Fixed half of a powered elbow joint; ten a year. Datum: elbow axis and the lid's outer face, z negative toward the arm, y up the upper arm.
- Lid: rim face z -4, bore 74.2 mm, six M2 screws on 84 mm from the arm's side.
- Motor: stator 40 mm, z -8.5 to -16.5, bonded; below it a 39 mm motor plate with a 40 x 0.8 mm lip.
- Output bearing: bore 50 mm, z -15 to -20.
- Gear ring: face z -21.8, six M3 and two 3 mm dowels on 44 mm.
- Circuit board: z -4.4, three M2 on 46.6 mm.
- Stop pins: 3.98 mm, radius 32, at 103, 118, 133, 148, 212, 227 and 242 degrees from +x; up to 1,030 N each.
- Turning parts: rim at z -9.3, radius up to 39; clamp ring below z -12, its dog (radius 28.5 to 36.5) up to -9.3.
- Arm bar: face z -20, M4 at y 45 and 56, 3 mm dowels at x ±5, y 50.5.
- Supply socket M6 x 0.5 at y 50, z -7.8; flat cable passes at y -28.4.
- Side knock: 12 N m at the bar's root.

Everything is located from one axis, so this is a single milled piece of 7075-T6. The output bearing's and motor plate's seats are cut in the first set-up, the motor's side in the second.

The stator's 40.05 mm bore leaves room for the bond and a 5 mm wall inside the output bearing. Round it lies a floor 4.1 mm thick, which carries the bearing's tilt out to the lug and guides the stop pins. Two blocks under the floor back the outermost pins.

The lug is 16 mm wide. It starts at 39.6 mm radius, clear of the turning rim, and steps down to the bar's face. Where it leaves the wall it is 5 mm deep: 12 N m on 16 × 5² / 6 = 67 mm³, less 3 mm³ for the wires' hole, gives 190 MPa, before the 14 mm blends widen it. Yield is 503.

The supply wires run through the lug and rise in a well to the board.

The part in CadQuery (millimetres):

```python
"""Housing. The drive's peak, taken at the far end of the forearm, gives 130 MPa at the root of the lug; a knock from the side gives 160."""

import math
import cadquery as cq

FULL_FLEXION = 120
LID_T = 4
LID_ROOM_D = 74.2
LID_PCD = 84
LID_SCREWS = 6
FLANGE_D = 89.4
WALL_D, CHAMBER_D, SPIGOT_D, SPIGOT_H = 77.6, 71.6, LID_ROOM_D - 0.1, 1.6
Z_TOP = -LID_T
Z_FLANGE, Z_FLOOR, Z_BACK = -5.9, -4.9, -9  # the floor is a closed plate, which takes the output bearing's tilt to the lug
LEAD_IN = 0.3
RACE_BORE = 50
Z_RACE = -15
INNER_SHOULDER_D = 53.2
CLAMP_T = 3
Z_CLAMP = Z_RACE + CLAMP_T
PIN_SEAT = 2.98
PIN_CORE = 2.8
DOWEL_DRILL = 5.7
EXTENSION_STOPS, FLEXION_STOPS = (0, 15, 30, 45), (90, 105, FULL_FLEXION)
DOG_AT = 292.5
DOG_HALF = 8
STOP_R = 32
STOP_HOLE = 4
STOP_REACH = DOG_HALF + 1.5
Z_BLOCK = Z_CLAMP + 0.3
BLOCK_R, BLOCK_BLEND, BLOCK_SPARE = 36.2, 1.6, 3  # two blocks of the housing back the outermost pins, and stop the dog 3 degrees later if a pin is left out
BLOCKS = ((50, DOG_AT - 180 - DOG_HALF - BLOCK_SPARE), (DOG_AT - 180 + FULL_FLEXION + DOG_HALF + BLOCK_SPARE, 263))
BUSH_D = 3.2
FLOOR_WAY = -28.4
Z_STACK = -16.5
STATOR_SEAT_D = 40.05
PLATE_SEAT_D = 39
PLATE_LIP = 0.8
SPLINE_PCD = 44
GEAR_SCREWS = 6
Z_GEAR = -21.8
GEAR_TAP, GEAR_DRILL = 6.3, 7.1
SPLINE_PINS = 2
SPLINE_PIN_IN = 3.7
Z_BOARD = -4.4
POST_PCD = 46.6
POST_D = 5
POSTS = 3
POST_TAP = 4.7
POST_DRILL = 5.4
NECK_W, LUG_FROM, LUG_TO, LUG_BLEND = 16, 39.6, 50, 4
ROOT_BLEND = 14  # under the flange, where the lug's load goes into the wall
Z_PLATE, UPPER_NOSE = -14.5, 63.5
Z_UPPER_BAR = -20
UPPER_SCREWS, UPPER_TAP, UPPER_DRILL = (45, 56), 5.1, 6.2
UPPER_DOWEL_X, UPPER_DOWEL_IN, UPPER_DOWEL_DRILL = 5, 4.1, 4.7
Z_SOCKET = -7.8
SOCKET_D = 6
SOCKET_TAP = 5
SOCKET_DRILL = 8
WIRE_HOLE_D = 2.8
WIRE_HOLE_L = 18
Z_WIRES = -6.9
WELL_W, WELL_Y, Z_WELL = 4.4, (27, 32), -8.4  # the supply leads rise to the board here


def polar(radius, angle):
    return radius * math.cos(math.radians(angle)), radius * math.sin(math.radians(angle))


def bolt_circle(diameter, count, first=0):
    return [polar(diameter / 2, first + 360 * k / count) for k in range(count)]


def level(z):
    """A workplane parallel to XY at height z."""
    return cq.Workplane("XY", origin=(0, 0, z))


def turned(*corners):
    """A solid of revolution about z, from the corners (diameter, z) of its section."""
    return cq.Workplane("XZ").polyline([(d / 2, z) for d, z in corners]).close().revolve(360, (0, 0, 0), (0, 1, 0))


def tapped(d, core, thread, depth, point=140):
    """A blind tapped or reamed hole, down from z = 0."""
    tip = depth + core / 2 * math.tan(math.radians(90 - point / 2))
    return turned((0, 0), (d, 0), (d, -thread), (core, -thread), (core, -depth), (0, -tip))


def countersunk(d, head, depth):
    """A clearance hole with a 90 degree countersink, down from z = 0."""
    return turned((0, 0), (head, 0), (d, (d - head) / 2), (d, -depth), (0, -depth))


def holes(tool, points, z, upward=False):
    """Copies of a hole's solid at the points, down or up from height z."""
    if upward:
        tool = tool.rotate((0, 0, 0), (1, 0, 0), 180)
    shape = tool.val()
    return level(z).pushPoints(points).eachpoint(lambda loc: shape.moved(loc), True)


def disc_with_lug(diameter, width, reach, blend, low):
    """A disc, from Z_TOP down to low, with a lug along +y that is blended into it."""
    return (
        level(Z_TOP).circle(diameter / 2).extrude(low - Z_TOP)
        .union(level(Z_TOP).rect(width, reach, centered=(True, False)).extrude(low - Z_TOP))
        .edges("|Z")
        .filter(lambda e: abs(abs(e.Center().x) - width / 2) < 0.01 and e.Center().y < reach - 1)
        .fillet(blend)
    )


def sector(inner, outer, start, end, z, height):
    middle = (start + end) / 2
    return (
        level(z)
        .moveTo(*polar(inner, start))
        .lineTo(*polar(outer, start))
        .threePointArc(polar(outer, middle), polar(outer, end))
        .lineTo(*polar(inner, end))
        .threePointArc(polar(inner, middle), polar(inner, start))
        .close()
        .extrude(height)
    )


SPLINE_DOWELS = bolt_circle(SPLINE_PCD, SPLINE_PINS, 180 / GEAR_SCREWS)
UPPER_DOWELS = [(side * UPPER_DOWEL_X, sum(UPPER_SCREWS) / 2) for side in (1, -1)]
STOP_HOLES = [polar(STOP_R, DOG_AT - 180 + angle + side * STOP_REACH) for side, angles in ((-1, EXTENSION_STOPS), (1, FLEXION_STOPS)) for angle in angles]


def hub_with_blocks():
    hub = level(Z_BACK).circle(INNER_SHOULDER_D / 2).extrude(Z_BLOCK - Z_BACK)
    for start, end in BLOCKS:
        hub = hub.union(sector(RACE_BORE / 2, BLOCK_R, start, end, Z_BACK, Z_BLOCK - Z_BACK))
    return (
        hub.edges("|Z")
        .filter(lambda e: abs(math.hypot(e.Center().x, e.Center().y) - INNER_SHOULDER_D / 2) < 0.01 and abs(e.Center().y) > 1)
        .fillet(BLOCK_BLEND)
    )


z_seat, z_spigot, z_lip = Z_UPPER_BAR, Z_TOP + SPIGOT_H, Z_STACK - PLATE_LIP

housing = disc_with_lug(FLANGE_D, NECK_W, LUG_TO, LUG_BLEND, Z_FLANGE).union(
    disc_with_lug(WALL_D, NECK_W, LUG_TO, ROOT_BLEND, Z_BACK)
)

# the lug reaches round the turning rim
lug = (
    level(Z_BACK).rect(NECK_W, LUG_TO, centered=(True, False)).extrude(z_seat - Z_BACK)
    .cut(level(Z_BACK).circle(LUG_FROM).extrude(z_seat - Z_BACK))
)
nose = (
    level(Z_PLATE)
    .moveTo(-NECK_W / 2, LUG_TO)
    .lineTo(-NECK_W / 2, UPPER_NOSE - NECK_W / 2)
    .threePointArc((0, UPPER_NOSE), (NECK_W / 2, UPPER_NOSE - NECK_W / 2))
    .lineTo(NECK_W / 2, LUG_TO)
    .close()
    .extrude(z_seat - Z_PLATE)
)
housing = housing.union(lug).union(nose).union(hub_with_blocks())

housing = housing.union(
    turned((0, Z_BLOCK), (INNER_SHOULDER_D, Z_BLOCK), (INNER_SHOULDER_D, Z_RACE), (RACE_BORE, Z_RACE), (RACE_BORE, Z_GEAR + LEAD_IN), (RACE_BORE - 2 * LEAD_IN, Z_GEAR), (0, Z_GEAR))
).union(
    turned((0, Z_TOP), (SPIGOT_D, Z_TOP), (SPIGOT_D, z_spigot - LEAD_IN), (SPIGOT_D - 2 * LEAD_IN, z_spigot), (0, z_spigot))
).cut(
    turned((0, z_spigot), (CHAMBER_D, z_spigot), (CHAMBER_D, Z_FLOOR), (STATOR_SEAT_D + 2 * LEAD_IN, Z_FLOOR), (STATOR_SEAT_D, Z_FLOOR - LEAD_IN), (STATOR_SEAT_D, z_lip),
           (PLATE_SEAT_D, z_lip), (PLATE_SEAT_D, Z_GEAR), (0, Z_GEAR))
)

posts = bolt_circle(POST_PCD, POSTS)
housing = (
    housing
    .union(level(Z_BOARD).pushPoints(posts).circle(POST_D / 2).extrude(Z_FLOOR - Z_BOARD))
    .cut(holes(tapped(2, 1.6, POST_TAP, POST_DRILL), posts, Z_BOARD))
    .cut(level(Z_FLOOR).pushPoints(STOP_HOLES).circle(STOP_HOLE / 2).extrude(Z_BLOCK - Z_FLOOR))
    .cut(level(Z_FLOOR).center(0, FLOOR_WAY).circle(BUSH_D / 2).extrude(Z_BACK - Z_FLOOR))
    .cut(level(Z_FLOOR).center(0, sum(WELL_Y) / 2).slot2D(WELL_Y[1] - WELL_Y[0] + WELL_W, WELL_W, 90).extrude(Z_WELL - Z_FLOOR))
    .cut(holes(countersunk(2.2, 4.5, Z_TOP - Z_FLANGE), bolt_circle(LID_PCD, LID_SCREWS), Z_FLANGE, upward=True))
    .cut(holes(tapped(3, 2.5, GEAR_TAP, GEAR_DRILL), bolt_circle(SPLINE_PCD, GEAR_SCREWS), Z_GEAR, upward=True))
)

for places, z, depth, drilled in ((SPLINE_DOWELS, Z_GEAR, SPLINE_PIN_IN, DOWEL_DRILL), (UPPER_DOWELS, z_seat, UPPER_DOWEL_IN, UPPER_DOWEL_DRILL)):
    housing = housing.cut(holes(tapped(PIN_SEAT, PIN_CORE, depth, drilled, 180), places, z, upward=True))

socket = tapped(SOCKET_D, SOCKET_D - 0.5, SOCKET_TAP, SOCKET_DRILL, 180).rotate((0, 0, 0), (1, 0, 0), -90)
wire_hole = cq.Workplane("XZ", origin=(0, LUG_TO, Z_WIRES)).circle(WIRE_HOLE_D / 2).extrude(WIRE_HOLE_L)
housing = (
    housing
    .cut(holes(tapped(4, 3.3, UPPER_TAP, UPPER_DRILL), [(0, UPPER_SCREWS[0])], z_seat, upward=True))
    .cut(level(z_seat).center(0, UPPER_SCREWS[1]).circle(2).extrude(Z_PLATE - z_seat))
    .cut(socket.translate((0, LUG_TO, Z_SOCKET)))
    .cut(wire_hole)
)

result = housing
```
